Fastest plastic gear in a miniature steering servo: it takes the drive from the motor's brass pinion at about 3,700 rpm, loose on a fixed 1.0 mm steel pin.

Requirements, with heights in mm from its lower face:

- Motor pinion: 7 teeth, module 0.3, 20°, shift +0.6, 6.0 from the pin, heights −0.3 to 1.1. Reduce 4.714:1.
- Next wheel: 31 teeth of glass-filled nylon, module 0.3, 22.5°, shift −0.35, on the motor's axis, heights 1.1 to 2.0. Reduce 3.444:1.
- Fixed housing round the motor pinion leaves a radius of 5.3 about the pin.
- Thrust face below at −0.05; another gear rests above at 2.3 and turns at a different speed.
- 10 N mm at stall.
- Low wear against both partners, with one greasing for life.
- 300,000 a year.

Speed and wear choose the material. Acetal slides well on brass and on nylon and is unlike both. It bears only 65 MPa, so the shape has to help.

The 33-tooth wheel is 0.8 mm thick, with a tip radius of 5.08 mm inside the 5.3 mm allowed. The 9-tooth pinion grows out of it and is 1.2 mm long, although the mesh is only 0.9 mm. The extra length and the wheel at its foot support the teeth, which push with 10 / 1.25 = 8 N. Root stress is estimated at 60 MPa, to be tested. A profile shift of +0.35 keeps nine teeth from being undercut.

A plain 2.1 mm hub stands above the pinion, so the gear on top rubs on a small smooth ring and not on teeth. The part is injection moulded, with a 1.03 mm bore and three gate wells sunk 0.4 mm into the underside.

The model, in CadQuery:

```python
"""Gear 1. Lowest on the centre pin: wheel below, pinion above, and a plain hub on which gear 3 rests"""

from math import acos, cos, pi, radians, sin, tan
import cadquery as cq

BORE_PLAY = 0.03
END_FLOAT, GAP = 0.15, 0.3  # whole end float on each axis, and room between wheels that pass: 0.12 of it is left at the worst
LEAD_IN = 0.3
STAGES = [(0.3, 7, 33, 0.8), (0.3, 9, 31, 0.9), (0.35, 8, 26, 1.8), (0.45, 8, 25, 3.3)]
PRESSURE_ANGLES, BACKLASH = (20, 22.5, 22.5, 22.5), 0.045
PINION_FORMS = [(0.6, 2.92, 1.96), (0.35, 3.44, 2.48), (0.25, 3.65, 2.56), (0.2, 4.67, 3.31)]
WHEEL_FORMS = [(-0.6, 10.16, 9.32), (-0.35, 9.66, 8.72), (-0.1, 9.66, 8.55), (-0.26, 11.76, 10.45)]
FACES = [stage[3] for stage in STAGES]
GEAR1_Z = 17.1
GEAR2_Z = GEAR1_Z + FACES[0] + GAP
GEAR3_Z = GEAR2_Z + FACES[1] + GAP
STACK_FLOAT = END_FLOAT / 3
CENTRE_PIN_D = 1.0
GEAR1_HUB_D = 2.1
GATES, WELL_RING, WELL_D, WELL_DEPTH = 3, 2.5, 1.4, 0.4  # the gates are sunk in wells, so that their stubs rub nowhere


def polar(radius, angle):
    return radius * cos(angle), radius * sin(angle)


def involute_teeth(module, teeth, pressure_angle, shift, tip_d, form_d):
    """Outline of a spur gear with a tooth on +X and half of the mesh's backlash; each root is one arc, tangent to both flanks."""
    alpha, step = radians(pressure_angle), 2 * pi / teeth
    base, tip, foot = module * teeth / 2 * cos(alpha), tip_d / 2, form_d / 2
    at_base = (pi / 2 + 2 * shift * tan(alpha) - BACKLASH / module / 2) / teeth + tan(alpha) - alpha
    start = max(base, foot)
    radii = [start + (tip - start) * (k / 5) ** 1.5 for k in range(6)]
    flank = [(r, at_base - tan(acos(base / r)) + acos(base / r)) for r in radii]
    half_gap = step / 2 - flank[0][1]
    turn = pi / 2 - half_gap - acos(base / start)  # between the flank's end and the chord of the root
    root = foot * (cos(half_gap) - sin(half_gap) * tan(turn / 2))
    outline = cq.Workplane("XY").moveTo(*polar(foot, -flank[0][1]))
    for k in range(teeth):
        rising, falling = ([polar(r, k * step + side * a) for r, a in flank] for side in (-1, 1))
        after, beyond = (polar(foot, k * step + a) for a in (flank[0][1], step - flank[0][1]))
        if foot < base:  # the flank is radial inside the base circle
            outline = outline.lineTo(*rising[0])
        outline = (
            outline.spline(rising[1:], includeCurrent=True)
            .threePointArc(polar(tip, k * step), falling[-1])
            .spline(falling[-2::-1], includeCurrent=True)
        )
        if foot < base:
            outline = outline.lineTo(*after)
        outline = outline.threePointArc(polar(root, (k + 0.5) * step), beyond)
    return outline.close()


def pinion(stage, height):
    module, teeth, _, _ = STAGES[stage]
    return involute_teeth(module, teeth, PRESSURE_ANGLES[stage], *PINION_FORMS[stage]).extrude(height)


def wheel(stage, height):
    """Turned so that a gap faces the pinion's tooth."""
    module, _, teeth, _ = STAGES[stage]
    teeth_outline = involute_teeth(module, teeth, PRESSURE_ANGLES[stage], *WHEEL_FORMS[stage])
    return teeth_outline.extrude(height).rotate((0, 0, 0), (0, 0, 1), 180 + 180 / teeth)


def gate_wells():
    """A ring of wells: mouths on z = 0, floors above."""
    well = cq.Solid.makeCone(WELL_D / 2, WELL_D / 2 - WELL_DEPTH / 2, WELL_DEPTH)
    return cq.Workplane("XY").polarArray(WELL_RING, 0, 360, GATES).eachpoint(well)


height = GEAR3_Z - STACK_FLOAT - GEAR1_Z
bore_d = CENTRE_PIN_D + BORE_PLAY

result = (
    wheel(0, FACES[0])
    .union(pinion(1, GEAR3_Z - GAP - GEAR1_Z))
    .union(cq.Workplane("XY").circle(GEAR1_HUB_D / 2).extrude(height))
    .faces(">Z")
    .workplane(origin=(0, 0, height))
    .cskHole(bore_d, bore_d + 2 * LEAD_IN, 90)
    .cut(gate_wells())
)
```
